Please close the electronics room under the top panel of a robotic mower from below. Datum: the room's centre, at the tips of the screw bosses; z up.

- The room measures 110.6 x 80.4 mm inside. Its wall is 2 mm thick and ends at z = 2.
- A foam gasket 3 mm thick lies between cover and wall, from 1.5 mm inside the wall's inner face to 3.5 mm outside it. It must end up 2 mm thick.
- Seven bosses take 2.9 mm thread-forming screws at (-62.7, -31.8), (-62.7, 26.2), (-33.7, 47.7), (26.3, 47.7), (62.8, 26.2), (62.8, -29.8) and (16.3, -47.8).
- Leads inside hang down to z = -11.6. Other cables pass below z = -20.
- A lead leaves at (-23.7, -1.8). Its plug, 22 x 4.5 mm, must pass through there; once the room is shut, a slit grommet seals the lead.

It sees splashing, heat and damp. 100,000 a year.

The leads need depth and the gasket needs a flat seat, so the cover is a dish with a flange.

1. **Dish.** It is 12 mm deep inside, which clears the lowest lead by 0.4 mm. Floor and flange are 2.4 mm thick. The underside is at z = -14.4, well above the cables.
2. **Seat.** The flange's face is the datum plane and meets the screw bosses directly. They set the gasket's 2 mm, however hard a worker drives the screws. A rib 1.5 mm high runs just inside the gasket and keeps it in place during assembly.
3. **Screws.** Small round ears, 9 mm across, carry the holes outside the seal, so no screw needs sealing.
4. **Lead.** A 24 x 8 mm slot passes the plug and takes the grommet.

Injection-moulded ASA suits the damp and the volume. All features open in one direction, with 2 degrees of draft on the dish, so the tool needs no slides.

The model, in FreeCAD:

```python
"""Console cover, drawn in the mower's coordinates: the brief's datum lies at (-46.3, -18.2, 234) here, z up."""

import math
import FreeCAD as App
import Part
from FreeCAD import Vector

SMALL = (2.9, 2.3, 3.3, 6)
CONSOLE_X = -70
KEYPAD_Y = -18
ROOM_AT = (-46.3, -18.2)
ROOM = (110.6, 80.4)
ROOM_COVER_Z = 234
ROOM_FLOOR = 222
ROOM_SCREWS, ROOM_GASKET, ROOM_SLOT = [(-109, -50), (-109, 8), (-80, 29.5), (-20, 29.5), (16.5, 8), (16.5, -48), (-30, -66)], (-1.5, 3.5, 3), (24, 8)
KEY_SOCKETS = [(0, -2), (12, -16)]


def outline(width, length, radius, at):
    """A rounded rectangle about a point, as a wire."""
    center = Vector(*at)
    x, y = width / 2 - radius, length / 2 - radius
    corners = [(x, y, 0), (-x, y, 90), (-x, -y, 180), (x, -y, 270)]
    arcs = []
    for cx, cy, start in corners:
        points = []
        for angle in (start, start + 45, start + 90):
            a = math.radians(angle)
            points.append(center + Vector(cx + radius * math.cos(a), cy + radius * math.sin(a), 0))
        arcs.append(points)
    edges = []
    for points, following in zip(arcs, arcs[1:] + arcs[:1]):
        edges.append(Part.Arc(*points).toShape())
        edges.append(Part.LineSegment(points[2], following[0]).toShape())
    return Part.Wire(edges)


def plate(width, length, radius, at, height, draft=0):
    """A rounded plate drawn along z (downward, if height is negative), narrowing by its draft."""
    start = outline(width, length, radius, at)
    if not draft:
        return Part.Face(start).extrude(Vector(0, 0, height))
    inset = abs(height) * math.tan(math.radians(draft))
    end = outline(width - 2 * inset, length - 2 * inset, radius - inset, (at[0], at[1], at[2] + height))
    return Part.makeLoft([start, end], True, True)


def holes(screw, points, start, end):
    return [Part.makeCylinder(screw[2] / 2, end - start, Vector(x, y, start)) for x, y in points]


ROOM_GROMMET = (CONSOLE_X + KEY_SOCKETS[0][0], KEYPAD_Y + KEY_SOCKETS[0][1])


def round_room(more, z, height, draft=0):
    """The sealed room's outline, larger by so much on each side, drawn to a height."""
    return plate(ROOM[0] + 2 * more, ROOM[1] + 2 * more, max(3 + more, 1.5), (*ROOM_AT, z), height, draft)


# Closes the sealed room from below; its slot passes the plug of the panel lead
t = 2.4
cover = round_room(ROOM_GASKET[1] + 1.3, ROOM_COVER_Z, -t)
bosses = [Part.makeCylinder(4.5, t, Vector(x, y, ROOM_COVER_Z - t)) for x, y in ROOM_SCREWS]
tub = round_room(t - 3, ROOM_COVER_Z - 1, ROOM_FLOOR - t - ROOM_COVER_Z + 1, 2)
cover = cover.multiFuse(bosses + [tub]).removeSplitter()

rim = round_room(ROOM_GASKET[0] - 0.2, ROOM_COVER_Z, 1.5).cut(round_room(-3, ROOM_COVER_Z, 1.5))  # locates the gasket
cover = cover.fuse(rim).removeSplitter()

cover = cover.cut(round_room(-3, ROOM_COVER_Z, ROOM_FLOOR - ROOM_COVER_Z, 2))
for hole in holes(SMALL, ROOM_SCREWS, ROOM_COVER_Z - 3, ROOM_COVER_Z + 1):
    cover = cover.cut(hole)
cover = cover.cut(plate(*ROOM_SLOT, 2, (*ROOM_GROMMET, ROOM_FLOOR - 3), 4))

result = cover.removeSplitter()
Part.show(result)
```
